The column of a folding printer needs an outer skin for its left side and top. From the pivot axis (x right, z up) and the carriage's rear face (y back), it fixes to a bar whose outer face is at x -32.5, with M3 threads at y 53, z 43, 103 and 163, and to a side panel whose outer face is at x 32.5, with holes at y 12 and 64, z 181; the bar and foot end at z -16. A guide block with its top at z 195 may be driven up against the skin with 130 N if the lift stalls. When the column lies folded on its right side, with the pivot axis 38 mm above the table, a finger must reach a latch button that ends at y 14, at x -22.5, z 16.5. The button is 5 across and lies against the foot's shelf, whose top is at z 14 and left face at x -25.5. A clamp screw at y 12, z -10.5, on disc springs 12 across, goes in from the left after the skin; its head ends at x -34.1. The skin is in full view and handled at each folding; yearly need 300.

Side, cap and a short lip are one laser-cut blank of 2.5 mm 5052 with two bends. That alloy takes the 2.5 inside radius, and no joint shows at the top.

The skin is 70 wide, 68 deep and 214 high. Folded, its lip stays 3 above the table. The lip is 23.5 long, enough for the two panel screws.

The cap's underside is 0.5 above the guide block. If the lift stalls, 130 N in the middle of a 65 span gives 2,100 N mm. The cap's front edge is scooped by 13, which leaves 55 of depth: 2,100 / (55 x 2.5² / 6) = 37 MPa, well below yield.

A notch in the lower front corner reaches back to y 36 and up to z 35. It leaves 22 mm behind the latch button for a fingertip, and clears the clamp screw's head, which stands 1.6 into the skin's thickness. The finger sets its height: from the shelf's top at z 14 to the notch's edge at z 35 is 21, and a fingertip is about 16 wide. A notch up to z 25 would open only 11, so the finger would rest on the shelf and hardly touch the button. Edges are tumbled and the part is clear anodised, since hands touch it.

The part in build123d (millimetres):

```python
"""Column wall."""

import math
from collections import namedtuple
from build123d import *

LEFT = (-1, 0, 0)
RIGHT = (1, 0, 0)
REAR = (0, 1, 0)
UP = (0, 0, 1)
TAP_DRILL = {2: 1.6, 2.5: 2.05, 3: 2.5, 4: 3.3, 5: 4.2, 6: 5.0}
PITCH = {2: 0.4, 2.5: 0.45, 3: 0.5, 4: 0.7, 5: 0.8, 6: 1.0}
CLEAR = {2: 2.4, 2.5: 2.9, 3: 3.4, 4: 4.5, 5: 5.5}
DRILL_POINT = 118
Holes = namedtuple("Holes", "name at way d depth kind bore sink", defaults=("through", None, 0))
SHEET = 2.5
BEND_R = 2.5
COLUMN_W, COLUMN_FRONT, COLUMN_BACK, COLUMN_TOP, CAP_LIP = 70, 4, 72, 198, 23.5
WALL_X = COLUMN_W / 2 - SHEET
CAP_SCOOP_W, CAP_SCOOP = 57, 13
CAP_SCREW_IN, CAP_SCREW_Z = 8, 181
FOOT_LOW = -16
WALL_SCREWS = (43, 103, 163)
WALL_SCREW_Y = 53


def corners(points):
    """The lines and arcs of an outline whose corners are (u, v) or (u, v, radius): (start, end) or (start, middle, end)."""
    turns = []
    for before, here, after in zip(points[-1:] + points[:-1], points, points[1:] + points[:1]):
        p, r = Vector(*here[:2]), here[2] if len(here) > 2 else 0
        a, b = (Vector(*before[:2]) - p).normalized(), (Vector(*after[:2]) - p).normalized()
        half = math.acos(a.dot(b)) / 2
        turns.append((p + a * (r / math.tan(half)), p + (a + b).normalized() * (r / math.sin(half) - r), p + b * (r / math.tan(half))) if r else (p,))
    steps = []
    for here, after in zip(turns, turns[1:] + turns[:1]):
        steps += [here] * (len(here) == 3) + [(here[-1], after[0])] * ((after[0] - here[-1]).length > 1e-6)
    return steps


def outline(points):
    return Face(Wire([Edge.make_line(*s) if len(s) == 2 else Edge.make_three_point_arc(*s) for s in corners(points)]))


def view(axis, at=0):
    """The sketch plane across an axis: (y, z) across x, (x, z) across y, (x, y) across z."""
    return {"x": Plane.YZ.offset(at), "y": Plane.XZ.offset(-at), "z": Plane.XY.offset(at)}[axis]


def prism(points, axis, start, end, mode=Mode.ADD):
    extrude(view(axis, start) * outline(points), amount=end - start, dir={"x": RIGHT, "y": REAR, "z": UP}[axis], mode=mode)


def rod(u, v, d, axis, start, end, mode=Mode.ADD):
    prism_face = Face(Wire.make_circle(d / 2, Plane((u, v, 0))))
    extrude(view(axis, start) * prism_face, amount=end - start, dir={"x": RIGHT, "y": REAR, "z": UP}[axis], mode=mode)


def drilled_depth(h):
    return h.depth + 2 * PITCH[h.d] if h.kind == "blind tapped" else h.depth


def holes(*sets):
    for h in sets:
        r = h.d / 2
        mouth = [(h.bore[0] / 2, 0), (h.bore[0] / 2, -h.bore[1]), (r, -h.bore[1])] if h.bore else [(h.sink / 2, 0), (r, r - h.sink / 2)] if h.sink else [(r, 0)]
        core = TAP_DRILL[h.d] / 2 if h.kind == "blind tapped" else r
        run_out = [(core, -h.depth), (core, -drilled_depth(h))] if h.kind == "blind tapped" else []
        point = core / math.tan(math.radians(DRILL_POINT / 2)) if h.kind.startswith("blind") else 0
        tool = Solid.revolve(Plane.XZ * outline([(0, 0), *mouth, (r, -h.depth), *run_out, (0, -drilled_depth(h) - point)]), 360, Axis.Z)
        with Locations(*[Plane(p, z_dir=-Vector(h.way)) for p in h.at]):
            add(tool, mode=Mode.SUBTRACT)


def folded(path, t, r):
    """The section of a sheet that lies to the left of the path; bends have the inner radius r."""
    pts = [Vector(*p) for p in path]
    ways = [(b - a).normalized() for a, b in zip(pts, pts[1:])]
    lefts = [Vector(-w.Y, w.X) * t for w in ways]
    near, far = [path[0]], [tuple(pts[0] + lefts[0])[:2]]
    for k, p in enumerate(pts[1:-1]):
        turns_left = ways[k].cross(ways[k + 1]).Z > 0
        near.append((p.X, p.Y, r + t * turns_left))
        far.append((*tuple(p + lefts[k] + lefts[k + 1])[:2], r + t * (not turns_left)))
    return near + [path[-1], tuple(pts[-1] + lefts[-1])[:2]] + far[::-1]


WALL_PATH = [(COLUMN_W / 2, COLUMN_TOP - CAP_LIP), (COLUMN_W / 2, COLUMN_TOP), (-COLUMN_W / 2, COLUMN_TOP), (-COLUMN_W / 2, FOOT_LOW)]
SCOOP_R = (CAP_SCOOP_W ** 2 / 4 + CAP_SCOOP ** 2) / (2 * CAP_SCOOP)
LIP_R = 3
FINGER_NOTCH, NOTCH_R = (36, 35), 14  # room for a finger on the latch button, above the foot's shelf, when the column lies folded
WALL_HOLES = Holes("bar screws", [(-COLUMN_W / 2, WALL_SCREW_Y, z) for z in WALL_SCREWS], RIGHT, CLEAR[3], SHEET)
CAP_HOLES = Holes("cheek screws", [(COLUMN_W / 2, y, CAP_SCREW_Z) for y in (COLUMN_FRONT + CAP_SCREW_IN, COLUMN_BACK - CAP_SCREW_IN)], LEFT, CLEAR[3], SHEET)

with BuildPart() as wall:
    prism(folded(WALL_PATH, SHEET, BEND_R), "y", COLUMN_FRONT, COLUMN_BACK)
    rod(0, COLUMN_FRONT + CAP_SCOOP - SCOOP_R, 2 * SCOOP_R, "z", COLUMN_TOP - SHEET, COLUMN_TOP, Mode.SUBTRACT)
    prism([(0, FOOT_LOW - 1), (FINGER_NOTCH[0], FOOT_LOW - 1), (*FINGER_NOTCH, NOTCH_R), (0, FINGER_NOTCH[1])], "x", -COLUMN_W / 2, -WALL_X, Mode.SUBTRACT)
    fillet(wall.edges().filter_by(Axis.X).filter_by_position(Axis.Z, COLUMN_TOP - CAP_LIP - 0.1, COLUMN_TOP - CAP_LIP + 0.1), LIP_R)
    holes(WALL_HOLES, CAP_HOLES)

result = wall.part
```
